Make the cover for the back of a robot hand. It keeps fingers and dust off boards and joints, and it is what people see first. Axes: z up from the palm's base on the wrist's axis, y to the back.

It meets the palm's cover at y 8. Side rails at x ±46.7 have M2 threads at y 12.5, z 45 and 68. The wrist plate is 56 mm across, up to z 11, with an M3 thread at the back at z 7. The frame that carries the rails has its back face at y 18. Its foot stands on the wrist plate, 47 mm wide, and from about z 18 it widens at 45° until it meets the rails' outer faces at z 42.

Inside, circuit boards reach y 21.7, and their leads reach y 25.3 near z 49. Knuckles stand at x 33, 11, −11, −33 and z 136, 141, 136, 131. Behind each one a round tower of 8.3 mm radius reaches y 18.1, with a screw head to y 21.4. The fingers above must stay free to spread 10° each way.

Handling loads only, dry rooms, 100 a year.

At 100 a year a shell of this size is printed in PA12 and painted; no mould would repay itself. The wall is 2 mm and the back stands at about y 30 to 32, well outside the boards.

Over the knuckles the hand tapers so far that a plain wall would foul the screw heads, so a rounded bump grows out over each, with a wall of 1.8 mm. The upper edge follows the knuckles in a wave, 10.5 mm above each axis.

A sunken panel breaks up the large face. At its lower end it is 3.4 mm deep, with its floor at y 26.8. With a wall of 1.5 mm the inner face is at 25.3, the limit that the leads set. An arched hollow runs from under the panel to the collar. Near z 31 its floor is at y 29.2 and the inner face at 28.1, so the wall there is only 1.1 mm, the thinnest of the shell; that can still be printed, and bears handling.

At the wrist the wall thickens into a ring that sits on the plate and takes one M3 screw. Four M2 screws at the sides rest on bosses that reach the rails. The edge stops at y 8.1, so the seam can close.

A full 2 mm wall would leave no room for the frame's rear edges. Near z 42, at x ±46.7, they would touch the rounded corner of the wall, and near z 21, at x ±27, less than 0.1 mm would be left, while a print may be 0.3 mm out. So the inside is cut back along the frame's outline, 0.4 mm clear of it, which leaves a wall of about 1.5 mm at these four places.

The model, in build123d:

```python
"""Back shell."""

import cmath
import functools
import math
from build123d import *

LEAD = 0.3  # lead-in of holes and shaft ends
PITCH = {1.6: 0.35, 2: 0.4, 2.5: 0.45, 3: 0.5, 4: 0.7, 6: 0.5, 8: 0.5, 9: 0.5, 12: 0.75, 48: 1}
CLEAR = {1.6: 1.8, 2: 2.2, 2.5: 2.7, 3: 3.4, 4: 4.5}
PAST_REAMER = 0.6  # a blind hole is drilled so much deeper than it is reamed
FINGERS = {"index": (33, 136, 0), "middle": (11, 141, 0), "ring": (-11, 136, 0), "little": (-33, 131, -8)}
KNUCKLE_Y = -1
YOKE_BACK = 9.3
SPREAD_BUSH = (8, 10, 9.5)
THRUST_WASHER = (4.3, 12, 1)
BUSH_ROOM = 0.3
END_FLOAT = 0.1
TOWER_R = 8.3
TOWER_BACK = YOKE_BACK + SPREAD_BUSH[2] + BUSH_ROOM
YOKE_END = TOWER_BACK + END_FLOAT
MODULE_BACK = 15.5
WALL, SHELL_SEAM, PALM_FRONT, PALM_HALF, COLLAR_R = 2, 8, -19, 49.75, 32
PALM_SKIN = [(2.5, 31.2, -31.2, 31.2, 30.8, 30.8), (6, COLLAR_R, -32, 32, 31.6, 31.6), (14, 32.2, -32.2, 32, 31.6, 31.6),
             (20, 35, -32.4, 31, 30.5, 30.5), (27, 42.5, -32, 30.2, 28, 27), (34, 47.8, -30.4, 30, 24, 21), (41, 49.4, -28, 30, 18, 17),
             (52, PALM_HALF, -23.4, 30.2, 11.5, 16), (66, PALM_HALF, PALM_FRONT, 30.6, 8, 16), (106, PALM_HALF, PALM_FRONT, 32, 8.5, 17),
             (114, 49.6, -18.8, 31.5, 10.5, 17), (121, 49.1, -18.4, 28.2, 10.5, 14.5), (128, 48.4, -18.2, 24.3, 10, 12), (135, 47.4, -18, 22, 10, 11),
             (143, 45.6, -18, 21.1, 10, 11), (154, 43, -18, 20.5, 10, 11)]
PANEL_HALF, PANEL_Z, PANEL_DEPTH, PANEL_BORDER, PANEL_WALL = 22, (48.5, 110), 3.4, 7, 1.5
PANEL_CORNER = 8
ARCH_R, ARCH_FLOOR = 9.5, [(29.2, 35), (29.6, 25), (32.2, 13)]  # an arched hollow under the panel runs out at the collar; y and z of its floor
BUMP_R, BUMP_L, BUMP_TILT, BUMP_Y = 7, 12, 15, {131: 19.2, 136: 18, 141: 17.6}  # knuckle bumps; their axes by the knuckle's height
CREST = 10.5
RIM_SIDES = (119.5, 124)
SIDE_SCREWS = {"palm": [(-5, 107), (0, 68)], "back": [(12.5, 68), (12.5, 45)]}  # y, z
COLLAR_SCREW_Z, COLLAR_SCREW_SEAT, SIDE_SEAT = 7, 31.3, 49
BEAD_R, BEAD_HALF = 33, 2  # a bead runs round the collar, through its screws
FRAME_FRONT, FRAME_T = KNUCKLE_Y + MODULE_BACK, 3.5
FRAME_BACK = FRAME_FRONT + FRAME_T
RAIL_OUT = 46.7
FOOT_HALF = 23.5
FOOT_T = 6
HIP_Z = 42.5
FRAME_ROOM = 0.4  # between the shell and the frame; a print may be 0.3 out
WRIST_D = 56
WRIST_T = 11
X, Y, Z = Vector(1, 0, 0), Vector(0, 1, 0), Vector(0, 0, 1)
CUT = Mode.SUBTRACT
HOLES = []


def outline(*corners):
    """A face whose edge runs anticlockwise round the circles (centre, radius): 0 is a sharp corner, a negative radius a hollow."""
    corners = [c if isinstance(c, tuple) else (c, 0) for c in corners]
    flat, runs, edges = lambda p: (p.real, p.imag), [], []
    for (a, ra), (b, rb) in zip(corners, corners[1:] + corners[:1]):
        out = -1j * (b - a) / abs(b - a) * cmath.rect(1, -math.asin((rb - ra) / abs(b - a)))
        runs.append((a + ra * out, b + rb * out, out))
    for k, (centre, radius) in enumerate(corners):
        (_, start, before), (end, onward, after) = runs[k - 1], runs[k]
        if abs(end - start) > 1e-6:
            way = math.copysign(1, radius)
            sweep = way * (way * cmath.phase(after / before) % math.tau)
            edges.append(Edge.make_three_point_arc(flat(start), flat(centre + radius * before * cmath.rect(1, sweep / 2)), flat(end)))
        edges.append(Edge.make_line(flat(end), flat(onward)))
    return Face(Wire(edges))


def oblong(u0, u1, v0, v1, r=0):
    return outline(*((complex(u, v), r) for u, v in ((u0 + r, v0 + r), (u1 - r, v0 + r), (u1 - r, v1 - r), (u0 + r, v1 - r))))


def disc(centre, radius):
    return Face(Wire.make_circle(radius)).moved(Pos(centre.real, centre.imag))


def prism(sketch, axis, start, end, mode=Mode.ADD):
    """Extrudes a sketch in (y, z), (x, z) or (x, y) along the third axis."""
    plane = Plane.YZ if axis == X else Plane.XZ if axis == Y else Plane.XY
    return extrude(sketch.moved(Pos(axis * min(start, end)) * plane.location), abs(end - start), dir=axis, mode=mode)


def spun(profile, origin=(0, 0, 0), way=Z, mode=Mode.ADD):
    """Revolves (radius, height) points about the line from origin along way."""
    plane = Plane(origin, z_dir=way)
    points = [plane.from_local_coords((r, 0, h)) for k, (r, h) in enumerate(profile) if (r, h) != profile[k - 1]]
    return revolve(Face(Wire.make_polygon(points)), Axis(origin, way), mode=mode)


def hole(mouth, way, d, depth, kind="drill", blind=False, sink=None, bore=None, both=False, flat=False):
    """A drilled, reamed or tapped hole with its lead-in, countersink (diameter) or counterbore (diameter, depth); both: a lead-in at its far mouth too; flat: a flat floor."""
    sink = sink or (d + 2 * LEAD if kind == "ream" else None)
    HOLES.append(dict(at=tuple(Vector(mouth)), way=tuple(way), d=d, depth=depth, kind=kind, blind=blind, sink=sink, bore=bore, flat=flat))
    r, wide = d / 2, (sink or d) / 2
    profile = [(0, 0), (bore[0] / 2, 0), (bore[0] / 2, bore[1]), (r, bore[1])] if bore else [(0, 0), (wide, 0), (r, wide - r)]
    core, past = {"drill": (r, 0), "ream": (r - 0.1, PAST_REAMER), "tap": (r - PITCH.get(d, 0) / 2, 2 * PITCH.get(d, 0))}[kind]
    point = [(core, depth), (core, depth + past), (0, depth + past + core * math.tan(math.radians(0 if flat else 20)))]
    if both:
        HOLES.append(HOLES[-1] | dict(at=tuple(Vector(mouth) + way * depth), way=tuple(-way), kind="sink"))
    spun(profile + ([(r, depth + r - wide), (wide, depth)] if both else [(r, depth)]) + (point if blind else [(0, depth)]), mouth, way, CUT)


def section(z, half, front, back, front_r, back_r, count=24):
    """A rounded oblong at height z, as one smooth curve on each side."""
    runs = [half - front_r, math.pi / 2 * front_r, back - front - front_r - back_r, math.pi / 2 * back_r, half - back_r]
    spots = [lambda s: complex(s, front), lambda s: complex(half - front_r, front + front_r) - 1j * cmath.rect(front_r, s / front_r), lambda s: complex(half, front + front_r + s),
             lambda s: complex(half - back_r, back - back_r) + cmath.rect(back_r, s / back_r), lambda s: complex(half - back_r - s, back)]
    step, points = sum(runs) / count, []
    for i in range(count + 1):
        s, k = i * step, 0
        while k < 4 and s > runs[k]:
            s, k = s - runs[k], k + 1
        points.append(spots[k](s))
    halves = {side: [Vector(side * p.real, p.imag, z) for p in points[::side]] for side in (1, -1)}
    return Wire([Edge.make_spline(run, [X * step * side, -X * step * side], parameters=list(range(count + 1)), scale=False) for side, run in halves.items()])


def skin(rows, wall=0.0, count=26):
    """A smooth body through rows, resampled at even steps on curves that never overshoot; with wall, the room inside it, open at both ends."""
    steps = [math.hypot(b[0] - a[0], max(abs(v - u) for u, v in zip(a[1:4], b[1:4]))) for a, b in zip(rows, rows[1:])]
    rates = [[(v - u) / h for u, v in zip(a, b)] for a, b, h in zip(rows, rows[1:], steps)]
    slopes = [rates[0], *([2 * p * q / (p + q) if p * q > 0 else 0 for p, q in zip(a, b)] for a, b in zip(rates, rates[1:])), rates[-1]]
    sections = []
    for i in range(count):
        s, k = i * sum(steps) / (count - 1), 0
        while k < len(steps) - 1 and s > steps[k]:
            s, k = s - steps[k], k + 1
        t, h, ends = s / steps[k], steps[k], list(zip(rows[k], rows[k + 1], slopes[k], slopes[k + 1]))
        z, half, front, back, front_r, back_r = ((1 + 2 * t) * (1 - t) ** 2 * a + t * (1 - t) ** 2 * h * p + t * t * (3 - 2 * t) * b + t * t * (t - 1) * h * q for a, b, p, q in ends)
        rise, *lean = (p * (1 - t) + q * t for _, _, p, q in ends[:4])
        side, fore, aft = (wall * math.hypot(1, v / rise) for v in lean)
        fit = min(1, (back - aft - front - fore - 0.6) / (front_r + back_r - 2 * wall))
        z += 0.5 * bool(wall) * ((i == count - 1) - (i == 0))
        sections.append(section(z, half - side, front + fore, back - aft, *(min((r - wall) * fit, half - side - 0.3) for r in (front_r, back_r))))
    return Solid.make_loft(sections)


@functools.cache
def palm_skin(wall=0.0):
    return skin(PALM_SKIN, wall, 36)


def shell_screws(which, bearings):
    """Seats for the screws into the frame's rails and, round the collar, into the wrist plate."""
    for side in (-1, 1):
        for y, z in SIDE_SCREWS[which]:
            prism(disc(complex(y, z), 3.2), X, side * RAIL_OUT, side * (PALM_HALF - 1.2))
            hole((side * (PALM_HALF + 1), y, z), -side * X, 2.4, PALM_HALF + 1 - RAIL_OUT, bore=(4.6, PALM_HALF + 1 - SIDE_SEAT))
    for bearing in bearings:
        way = X.rotate(Axis.Z, bearing)
        hole(way * (BEAD_R + 1) + Z * COLLAR_SCREW_Z, -way, CLEAR[3], BEAD_R + 2 - WRIST_D / 2, bore=(6.4, BEAD_R + 1 - COLLAR_SCREW_SEAT))


def collar():
    """The thick ring that sits on the wrist plate, with its bead."""
    spun([(WRIST_D / 2, 3), (30.7, 3), (BEAD_R, COLLAR_SCREW_Z - BEAD_HALF), (BEAD_R, COLLAR_SCREW_Z + BEAD_HALF), (30.7, WRIST_T + 2), (WRIST_D / 2, WRIST_T)])


def panel_scoop(grow=0.0):
    """The sunken panel: its floor falls away from the crease under the knuckles, inside a hollow border."""
    low, high = PANEL_Z
    fall = Plane((0, 30.2 - PANEL_DEPTH - grow, low), x_dir=X, z_dir=Vector(0, -(high - low), 2 + PANEL_DEPTH))
    ring = lambda more, lift: oblong(-PANEL_HALF - more, PANEL_HALF + more, -more, high - low + 12 + more, PANEL_CORNER + more).moved(fall.offset(-lift).location)
    return loft([ring(grow / 2 + wide * PANEL_BORDER, deep * PANEL_DEPTH) for wide, deep in ((0, 0), (1, 1), (1.6, 2))], mode=Mode.PRIVATE)


def arch_scoop():
    (_, top), _, (_, low) = ARCH_FLOOR
    with BuildPart() as p:
        prism(Face(Wire([Edge.make_three_point_arc(*ARCH_FLOOR), *Wire.make_polygon([ARCH_FLOOR[2], (40, low), (40, top), ARCH_FLOOR[0]], close=False).edges()])), X, -2 * ARCH_R, 2 * ARCH_R)
        prism(oblong(-ARCH_R, ARCH_R, 0, top, ARCH_R - 1), Y, 20, 45, Mode.INTERSECT)
    return p.part


def frame_outline(more=0.0):
    """The frame in (x, z), from its foot to above its hips, where the wall clears it anyway."""
    foot, top = complex(FOOT_HALF + more, WRIST_T - more), complex(RAIL_OUT + more, HIP_Z + 6)
    hollow, hip = complex(FOOT_HALF + 4.3, WRIST_T + FOOT_T - 1.5), complex(RAIL_OUT - 6, HIP_Z)
    return outline(-foot.conjugate(), foot, (hollow, more - 4.3), (hip, 6 + more), top,
                   -top.conjugate(), (-hip.conjugate(), 6 + more), (-hollow.conjugate(), more - 4.3))


def knuckle_bump(x, z, less=0.0):
    with BuildSketch() as half:
        Ellipse(BUMP_L - less, BUMP_R - less)
        split(bisect_by=Plane.XZ, keep=Keep.TOP)
    place = Plane((x, BUMP_Y[z], z - 1), x_dir=Z.rotate(Axis.X, BUMP_TILT), z_dir=X).location
    return revolve(half.sketch, Axis.X, mode=Mode.PRIVATE).moved(place)


knuckles = sorted(f[:2] for f in FINGERS.values())
wave = [(complex(knuckles[0][0] - 30, 124), 0)]
for (x, z), after in zip(knuckles, knuckles[1:] + [None]):
    wave.append((complex(x, z + CREST - 7), -7))
    if after:
        wave.append((complex((x + after[0]) / 2 + 0.4 * (z - after[1]), min(z, after[1]) + CREST + 4), 6))
with BuildPart() as p:
    add(palm_skin())
    for x, z in knuckles:
        add(knuckle_bump(x, z))
    add(palm_skin(WALL) - panel_scoop(PANEL_WALL), mode=CUT)
    for x, z in knuckles:
        add(knuckle_bump(x, z, 1.8), mode=CUT)
        for r, back in ((TOWER_R, TOWER_BACK), (THRUST_WASHER[1] / 2, YOKE_END + THRUST_WASHER[2])):
            prism(disc(complex(x, z), r + 0.4), Y, 0, KNUCKLE_Y + back + 0.3, CUT)
    add(panel_scoop(), mode=CUT)
    add(arch_scoop(), mode=CUT)
    collar()
    prism(frame_outline(FRAME_ROOM), Y, 0, FRAME_BACK + FRAME_ROOM, CUT)  # room for the frame's foot and rear edges; the bosses that follow still reach the rails
    shell_screws("back", [90])
    prism(outline(*wave, complex(knuckles[-1][0] + 30, 130), 70 + 170j, -70 + 170j), Y, -30, 40, CUT)
    for side, rim in zip((-1, 1), RIM_SIDES):
        prism(outline(-40 - 5j, complex(SHELL_SEAM + 0.1, -5), complex(SHELL_SEAM + 0.1, rim), (complex(-12, rim + 24), 28.5), -40 + 170j), X, 0, side * 60, CUT)

result = p.part
```
